This lever seats a server drive in its bay, backs it out, and serves as its handle. All positions are from its hinge axis at mid-height, x outwards, y towards the free end. It turns 55° on a 2 mm pin between ears 8.7 mm apart. The cage's wall is at y −7.8, with a window whose front edge is at x 0.1; the cage's face is at x 2.1. Plugging takes 90 N along x, with 25 N at most from the hand. Once open it rests on a stop beside the hinge and must bear 50 N at its tip. A catch holds it at x 1.7, y 50.3, and a button block begins at y 52.8. A spring of 3.9 mm inside diameter opens it. A round lens, 9.4 mm across, sits at y 42.2, with a 6.5 mm light pipe behind it. Closed, it rests on a lip at x 3.6 and may reach x 8. Cooling air passes behind it. 200,000 are made yearly.

Hub, claw, heel and handle in one piece, loaded hard near the hinge, suit a zinc die casting, parted at half height, with the bore reamed to 2.03 mm.

The claw's face reaches 9.2 mm from the axis and the tip 52.5 mm, so the hand gives 90 × 9.2 / 61.7 = 13 N. The claw draws the drive in over √(9.2² − 7.8²) = 4.9 mm, less its bite. On opening, the heel's corner ends 1.4 mm behind the axis and pushes the drive out by 3.5 mm.

The face is 13.8 mm high at the ends but 7.2 mm at the waist, which leaves the air a way above and below. A spine behind it stiffens it. With 50 N at the tip the thinnest section, beside the hub, has 50 × 49.5 / (8.4 × 3.2² / 6) = 173 MPa against a yield of about 210: the part's weak spot.

An arbor of 3.7 mm on the hub carries the spring. A barb near the tip meets the catch, and a stepped bore takes the lens and its pipe.

The part in FreeCAD (millimetres):

```python
"""Lever. About the hinge, at half height."""

import math

import FreeCAD as App
import Part
from FreeCAD import Vector

LIP = 113.9
FRONT = 116.6
BLOCK_Y = (22.3, 38.3)
HINGE = (110.3, -30.5)
KNUCKLE_R = 4.3
LEVER_H, WAIST_H, HUB_H, HUB_R = 13.8, 7.2, 4.2, 3.2
PANEL_Y, PANEL, PANEL_DEPTH = 0.4, (7.6, 9.6, 0.6), 0.3  # recess in the lever's face
LENS_Y, LENS_D = 11.7, 9.4
WEB = 104.6
LEVER_BORE = 2.03
BORE_LEAD = 2.5
LENS_T = 1.2
PIPE_D = 6.6
WIRE = 0.5
COIL_R = 2.2
LEG = 6.5
COIL_OUT, ARBOR_D = COIL_R + WIRE / 2, 3.7  # lever and catch each carry their spring on an arbor
PIVOT = (WEB + COIL_OUT, 19.8)
HOOK_X = 4.95
BARB_H = 3.3
TAPER = math.tan(math.radians(1))


def lever_recess(length):
    """The room of the recess in the lever's face, from its floor outward."""
    width, height, radius = PANEL
    room = Part.makeBox(length, width, height,
                        Vector(FRONT - HINGE[0] - PANEL_DEPTH, PANEL_Y - width / 2, -height / 2))
    return room.makeFillet(radius, [e for e in room.Edges if e.BoundBox.XLength > length / 2])


def tapered(points, height, radius=0, rounded=()):
    """Prism on an anticlockwise outline at z = 0, its sides leaning inward.

    Inner corners open into cones; the rounded points get the radius at z = 0.
    """
    inset, rise = abs(height) * TAPER, Vector(0, 0, height)
    corners = [Vector(x, y, 0) for x, y in points]
    ribs, sides, foot, head = [], [], [], []
    for i, corner in enumerate(corners):
        u = (corner - corners[i - 1]).normalize()
        v = (corners[(i + 1) % len(corners)] - corner).normalize()
        n1, n2 = Vector(-u.y, u.x, 0), Vector(-v.y, v.x, 0)
        turn = math.degrees(math.atan2(u.cross(v).z, u.dot(v)))
        mitre = (n1 + n2) * (1 / (1 + n1.dot(n2)))
        r = radius if points[i] in rounded else 0
        if turn > 0 and r == 0:
            rib = (corner, corner + mitre * inset + rise)
            ribs.append((rib, None, rib))
            continue
        r = math.copysign(r, turn)
        centre = corner + mitre * r
        middle = (n1 + n2).normalize()
        start, mid, end = [(centre - n * r, centre - n * (r - inset) + rise) for n in (n1, middle, n2)]
        ribs.append((start, mid, end))
        sides.append(Part.LineSegment(*start).toShape().revolve(centre, Vector(0, 0, turn), abs(turn)))
    for (start, mid, end), (following, _, _) in zip(ribs, ribs[1:] + ribs[:1]):
        for level, edges in enumerate((foot, head)):
            if mid and (start[level] - end[level]).Length > 1e-6:
                edges.append(Part.Arc(start[level], mid[level], end[level]).toShape())
            edges.append(Part.LineSegment(end[level], following[level]).toShape())
        sides.append(Part.Face(Part.makePolygon([end[0], following[0], following[1], end[1], end[0]])))
    ends = [Part.Face(Part.Wire(edges)) for edges in (foot, head)]
    return Part.Solid(Part.Shell(sides + ends))


machined = True

face, back = FRONT - HINGE[0], LIP + 0.05 - HINGE[0]
tip, lens = BLOCK_Y[0] - 0.3 - HINGE[1], LENS_Y - HINGE[1]
hook = (PIVOT[0] - HINGE[0] + HOOK_X, PIVOT[1] - HINGE[1])

# face, from the flared heel to the stepped tip
profile = [(3.4, -4.7), (face, -6.1), (face + 0.3, -5.6), (face, -4), (face, tip - 1.9), (face - 1.1, tip - 1.5),
           (face - 1.1, tip), (back, tip), (back, 0), (2.7, -3.9)]
knuckle = Part.makeCone(KNUCKLE_R + 0.3, KNUCKLE_R + 0.3 + LEVER_H / 2 * TAPER, LEVER_H / 2)
knuckle.rotate(Vector(0, 0, 0), Vector(0, 0, 1), 180)  # seam away from the lever
upper = tapered(profile, LEVER_H / 2).cut(knuckle)

# spine, between the bezel's walls; the spring's leg bears on it
spine = tapered(
    [(2.8, -3.6), (3.4, -4.4), (5, -4), (5, tip - 3), (1.6, tip - 3), (1.6, LEG + 1.5),
     (COIL_OUT, LEG + 0.5), (COIL_OUT, 4), (2.8, 3)],
    HUB_H,
)

# narrow waist for the air, bevelled edges
side = [(tip + 3, LEVER_H / 2), (37, LEVER_H / 2), (33.5, WAIST_H / 2), (8, WAIST_H / 2), (4.5, LEVER_H / 2), (-9, LEVER_H / 2)]
outline = side + [(y, -z) for y, z in reversed(side)]
front_view = Part.Face(Part.makePolygon([Vector(0, y, z) for y, z in outline + outline[:1]]))
front_view = front_view.extrude(Vector(face + 0.3, 0, 0))
front_view = front_view.makeChamfer(1.4, [e for e in front_view.Edges if e.BoundBox.XMin > face])
lever = upper.fuse(spine).common(front_view)
lever = lever.fuse(lever.mirror(Vector(0, 0, 0), Vector(0, 0, 1)))

# claw and hub
claw = [(-HUB_R, 0.5), (-HUB_R, -6.7), (-5.9, -6.7), (-5.9, -7.5), (-2, -9.5), (-0.3, -9.8), (0.1, -9.3),
        (0.1, -5.7), (3.8, -4.5), (3.8, 2.8), (-1, 2.8)]
lever = lever.fuse(tapered(claw, -HUB_H, 0.35, [p for p in claw if p[1] < -5]))

# arbor, which reaches the upper ear
lever = lever.fuse(Part.makeCone(ARBOR_D / 2, ARBOR_D / 2 - 0.07, HUB_H))

# barb that the catch holds
barb = [(-2.35, -2.6), (1, -2.6), (1, -0.7), (-0.35, -0.7), (-0.35, 0.5), (-1, 0.5), (-2.35, -0.7)]
barb = tapered([(hook[0] + x, hook[1] + y) for x, y in barb], -BARB_H)
lever = lever.fuse(barb).cut(lever_recess(PANEL_DEPTH + 1))

lever = lever.cut(Part.makeCylinder(PIPE_D / 2, face, Vector(1, lens, 0), Vector(1, 0, 0)))
lever = lever.cut(Part.makeCylinder((LENS_D + 0.2) / 2, LENS_T + 1, Vector(face - LENS_T, lens, 0), Vector(1, 0, 0)))
if machined:
    lever = lever.cut(Part.makeCylinder(LEVER_BORE / 2, 2 * HUB_H + 2, Vector(0, 0, -HUB_H - 1)))
    lever = lever.cut(Part.makeCone(0, BORE_LEAD / 2, BORE_LEAD / 2, Vector(0, 0, HUB_H - BORE_LEAD / 2)))

result = lever.removeSplitter()
Part.show(result)
```
